Behind the player's shoulder, a trombone's tuning slide turns the air back through a half circle. The bow that does this is made of two mirror-image parts, which meet in the plane of its centre line. Design the front one. The datum is the centre of the half circle.

- The bow's two ends point forward, parallel, 118 mm apart between centres. Seen from the front part's side, they point right, with the small end below.
- They are soldered into ferrules of 14.49 mm and 19.25 mm bore, which begin 8 mm ahead of the datum. Inside each ferrule a leg's end stands at 18 mm, and the bow should meet it.
- The passage widens evenly from the small end to the large one.
- If the instrument is set down hard on the bow, 53 N presses on its back.
- Condensed breath collects inside.
- 3,000 a year, at a student instrument's price.

A bend that also tapers is slow to make from tube: it must be filled, bent and then trued inside. Split along the plane of its centre line, it becomes an open channel that is widest at its edges. That can be pressed from flat sheet, trimmed, and laser welded to its mirror image.

The centre line is a half circle of 59 mm radius, half the spacing of the ends. The outside grows evenly along it from 14.29 to 19.05 mm, which leaves 0.1 mm a side for solder in each ferrule. Straight ends 18 mm long reach the legs: 10 mm lies in the ferrule and 8 mm stays in sight.

The material is C260 brass, 0.46 mm thick, ductile enough for the pressing. As an arch, the joined bow sees about 0.18 × 53 × 59 = 560 N mm under the 53 N. At mid-bend its section has 92 mm³, so the stress is about 6 MPa.

CAD program (FreeCAD, mm):

```python
"""Front bow half."""

import FreeCAD as App
import Part
from FreeCAD import Vector

INCH = 25.4
BELL_SPAN = 118
SMALL_D, LARGE_D = 9 / 16 * INCH, 3 / 4 * INCH  # outside of the bow's two ends
BOW_STUB = 18
BELL_T = 0.46


def bow_body(inset):
    """The solid that the bow's wall lies on, inset from its outside."""
    radius, steps = BELL_SPAN / 2, 12
    sections = []
    for k in range(steps + 1):
        r = (SMALL_D + (LARGE_D - SMALL_D) * k / steps) / 2 - inset
        circle = Part.makeCircle(r, Vector(0, -radius, 0), Vector(-1, 0, 0))
        circle.rotate(Vector(0, 0, 0), Vector(0, 0, 1), -180 * k / steps)
        sections.append(Part.Wire([circle]))
    body = Part.makeLoft(sections, True, False, False, 8)
    ends = [f for f in body.Faces if isinstance(f.Surface, Part.Plane)]
    for end in ends:
        stub = end.extrude(Vector(BOW_STUB, 0, 0))
        body = body.fuse(stub)
    return body


upper_half = Part.makeBox(
    2 * BELL_SPAN, 2 * BELL_SPAN, LARGE_D, Vector(-BELL_SPAN, -BELL_SPAN, 0)
)

result = bow_body(0).cut(bow_body(BELL_T)).common(upper_half)
Part.show(result)
```
